Each of two valves in a refrigerator's crankcase sits in a stepped hole that must be closed from below. Heights are from the crankcase's lower face. The hole is tapped M18 × 1 up to 8 mm and is 16 mm wide from 10 mm on. A 19 mm undercut from 13.75 to 20.25 mm meets a 6 mm gas port. At 21 mm lies the plastic valve body, which has to be held up against its shoulder. Its 9 mm poppet opens downwards by up to 2.5 mm, and an 8.5 mm spring, 13.5 mm long when fitted, must stand at 5 mm. A piston comes within 1.5 mm of the lower face, so nothing may stick out. The helium is at 21 bar inside and down to 6 bar below. 800 pieces a year.

One turned piece closes the hole, holds the valve body and seats the spring. It is stainless steel 304.

Its M18 × 1 thread carries 1.5 × 201 = 302 N of gas force and clamps the body. It starts 0.5 mm inside the face, with a 2 mm screwdriver slot, so nothing meets the piston. An O-ring in a groove at 12 mm seals the 16 mm bore below the gas port.

Above it the plug narrows to a 14 mm crown that reaches the valve body at 21 mm. Gas flows round the crown in the undercut and through two 5 mm cross holes, so it does not matter at what angle the thread comes tight. The holes have 39 mm² together, more than the port's 28.

Inside, a 9.3 mm bore guides the spring from its seat at 5 mm. From 14 mm up it widens to 11.5 mm, so gas can pass the open poppet.

CAD program (CadQuery, mm):

```python
"""Valve plug."""

import cadquery as cq

M18F = (18, 1)
M20F = (20, 1)
SLIP = 0.1  # play of the plug in the 16 mm bore, on the diameter
PLUG_U = 0.5
PLUG_THREAD_U = 6.5
SPRING_U = 5
PLUG_SEAL_U = 12
LOW_PORT_U = 17
SEAT_U = 21
VALVE_BORE = 16
GALLERY_D = 14
WINDOW_D = 5
SLOT = 2
SPRING_BORE = 9.3
CROWN_BORE = 11.5
CROWN_U = PLUG_SEAL_U + 2


def groove(inner, outer, middle, width):
    return (
        cq.Workplane("XY", origin=(0, 0, middle - width / 2))
        .circle(outer / 2)
        .circle(inner / 2)
        .extrude(width)
    )


def driver_slot(z):
    return cq.Workplane("XY", origin=(0, 0, z)).box(M20F[0], SLOT, 2 * SLOT)


window = (
    cq.Workplane("YZ", origin=(0, 0, LOW_PORT_U))
    .circle(WINDOW_D / 2)
    .extrude(VALVE_BORE, both=True)
)

result = (
    cq.Workplane("XY", origin=(0, 0, PLUG_U))
    .circle(M18F[0] / 2)
    .extrude(PLUG_THREAD_U - PLUG_U)
    .faces(">Z")
    .edges()
    .chamfer(0.7)
    .faces(">Z")
    .workplane()
    .circle((VALVE_BORE - SLIP) / 2)
    .extrude(CROWN_U - PLUG_THREAD_U)
    .faces(">Z")
    .workplane()
    .circle(GALLERY_D / 2)
    .extrude(SEAT_U - CROWN_U)
    .cut(groove(VALVE_BORE - 2.3, VALVE_BORE, PLUG_SEAL_U, 2))
    .faces(">Z")
    .workplane()
    .cboreHole(SPRING_BORE, CROWN_BORE, SEAT_U - CROWN_U, SEAT_U - SPRING_U)
    .cut(window)
    .cut(driver_slot(PLUG_U))
)
```
